One part on each side joins a lift carriage's rollers, belt and fork support. y runs rearward from the fork's turning axis, z up from the fork's floor.

- Rollers on M16 studs: (541, -97) and (541, 173), about 1.65 kN each, fore and aft.
- Fork support, welded to the inner face: y 400 to 450, z -112 to -30.
- Belt lug, welded outside: y 480 to 488, z -5 to 155. Its belt pulls upward 53 mm outside the middle of the part's thickness, with 0.9 kN, and 2.7 kN at the drive's peak.
- End buffers, 25 mm across at y = 546, meet it at z = -128 and 204 and give 12 mm.
- At the bottom of the travel a deck lies at z = -129 for y below 486.
- Limit sensors, with faces at y = 580 and a 10 mm range, must see the part. The upper one needs it to reach z = 232, past the buffer.
- A sheet guard is screwed on near y = 385.
- 400 a year, one pattern for both sides.

All these interfaces lie in one plane, so a flat plate serves: 10 mm S235, laser-cut, with only through holes so that it fits either side. The rollers' couple is 1,650 N x 0.27 m = 446 N m. Across the plate's window, where 145 and 26 mm of depth remain, that is 446,000 x 124 / 6,310,000 mm⁴ = 9 MPa. The belt bends the plate sideways, and harder: at its peak 2,700 N x 53 mm = 143,000 N mm. The 145 mm strip in front of the window, with 145 x 10² / 6 = 2,417 mm³, takes that at 59 MPa, a quarter of the steel's yield of 235 MPa. So the thickness serves this sideways bending first.

The lower edge is at z = -128 where the buffer meets it. Forward of y = 490 it steps up to -112. Without that step the plate would strike the deck when the buffer gives its 12 mm; with it, 5 mm remain.

At the top rear corner a flag 10 mm wide rises to z = 232. It passes 7.5 mm behind the buffer. The whole rear edge, flag included, lies at y = 576, which leaves 4 mm to both sensors, half of what they assure. An edge 3 mm further forward would pass them at 7 mm, and that is too far to rely on: the 10 mm range holds for a steel target 30 mm square, with 8 mm of it assured, and this edge is only 10 mm wide. The stud holes are 16.2 mm. Two M5 threads take the guard, and a 45 x 165 mm window lies between the rollers.

The part in CadQuery (millimetres):

```python
"""Carriage side."""

import cadquery as cq


def grid(us, vs):
    return [(u, v) for u in us for v in vs]


ROLLER_Y = 191
FORK_Y = -350
SIDE_T = 10
SIDE_Z = (-128, 204)
SIDE_FRONT = 360
SIDE_RELIEF = (490, -112)
ROLLERS = grid((ROLLER_Y - FORK_Y,), (-97, 173))
FLAG_W, FLAG_Z = 10, 232  # reaches past the upper buffer to the limit sensor
FACE_Y = 400
FACE_Z = (-144, -30)
GUARD_Z = 88
GUARD_SCREWS = grid((385,), (GUARD_Z - 85, GUARD_Z + 85))

rear, (knee, raised) = ROLLERS[0][0] + 35, SIDE_RELIEF  # the rear edge passes 4 from the limit sensors
foot = [(FACE_Y, raised, 0), (knee, raised, 8), (knee + raised - SIDE_Z[0], SIDE_Z[0], 8)]  # clears the deck while the buffers give
flag = [(rear, FLAG_Z, 3), (rear - FLAG_W, FLAG_Z, 3), (rear - FLAG_W, SIDE_Z[1], 2)]
corners = [
    (SIDE_FRONT, FACE_Z[1], 8),
    (FACE_Y, FACE_Z[1], 0),
    *foot,
    (rear, SIDE_Z[0], 3),
    *flag,
    (SIDE_FRONT, SIDE_Z[1], 8),
]

side = cq.Workplane("YZ").polyline([(y, z) for y, z, _ in corners]).close().extrude(SIDE_T)
for y, z, radius in corners:
    if radius:
        side = side.edges(cq.selectors.NearestToPointSelector((SIDE_T / 2, y, z))).fillet(radius)

window = (
    cq.Workplane("YZ")
    .center((505 + 550) / 2, (-45 + 120) / 2)
    .rect(550 - 505, 120 + 45)
    .extrude(SIDE_T)
    .edges("|X")
    .fillet(15)
)
side = (
    side.cut(window)
    .cut(cq.Workplane("YZ").pushPoints(ROLLERS).circle(16.2 / 2).extrude(SIDE_T))
    .cut(cq.Workplane("YZ").pushPoints(GUARD_SCREWS).circle(5 / 2).extrude(SIDE_T))
)

result = side
```
